A hen house door slides sideways across the outside of a wall, and this piece guides its top edge. The door is 12 mm thick, 276 mm wide and 308.5 mm high, and travels 258 mm between two stops, each 16 mm wide and 14 mm deep, that stand under the ends of this piece. The lower track's floor is 311 mm below this one's, which is flush with the doorway's upper edge. The wall rail behind has holes at -230, 0 and 230 mm from the middle, 14 mm above that edge, and 3.5 mm screws reach 14 mm out of it. Rain, dust and the knock of a raised ramp against the front must do no harm. Yearly need: 3,000.

The length follows from the door: 276 + 258 + 2 × 16 = 566 mm, so both stops fit under the ends.

I use one rebated spruce moulding. Its body is 28 x 28 mm, and a lip 14 mm thick hangs 12 mm below it in front of the door. The track behind the lip is 14 mm deep, which gives the 12 mm door 2 mm of play for stain and swelling. The door stands 2.5 mm short of the track's floor, so the lip still laps it by 9.5 mm. The track opens downward and holds no dirt.

Three pilot holes of 2.5 mm go 15 mm into the back, 1 mm deeper than the screws reach. They leave 13 mm of solid wood in front, so no screw shows or lets in water.

The section is constant, so the piece is only sawn from the moulding, drilled in a jig and stained.

The part in FreeCAD (millimetres):

```python
"""Upper runner, drawn upside down: y runs down from its top edge to the track's floor at y = 28, and z runs out from the wall."""

import FreeCAD as App
import Part
from FreeCAD import Vector

FRAME = 28
THICK = 16
PLAY = 1
HEN_W = 240
HEN_LAP = 12
TRACK = 14
LIP = 12
RUNNER_D = 28
HEN_TRAVEL = 258
HEN_DOOR_W = HEN_W + 3 * HEN_LAP
RUNNER_L = HEN_DOOR_W + HEN_TRAVEL + 2 * THICK
RUNNER_SCREWS = (-230, 0, 230)
BIG = 3.5
PILOT = {BIG: 2.5}
SHORT_SCREW = 30
RUNNER_SECTION = [(0, 0), (FRAME, 0), (FRAME, TRACK), (FRAME + LIP, TRACK), (FRAME + LIP, RUNNER_D), (0, RUNNER_D)]


def pilots(gauge, reach, points):
    """Pilot holes, a little deeper than the screw reaches."""
    return [Part.makeCylinder(PILOT[gauge] / 2, reach + PLAY, Vector(x, y, 0)) for x, y in points]


section = [Vector(-RUNNER_L / 2, y, z) for y, z in RUNNER_SECTION]
runner = Part.Face(Part.makePolygon(section + section[:1])).extrude(Vector(RUNNER_L, 0, 0))
runner = runner.cut(pilots(BIG, SHORT_SCREW - THICK, [(x, FRAME / 2) for x in RUNNER_SCREWS]))

result = runner
Part.show(result)
```
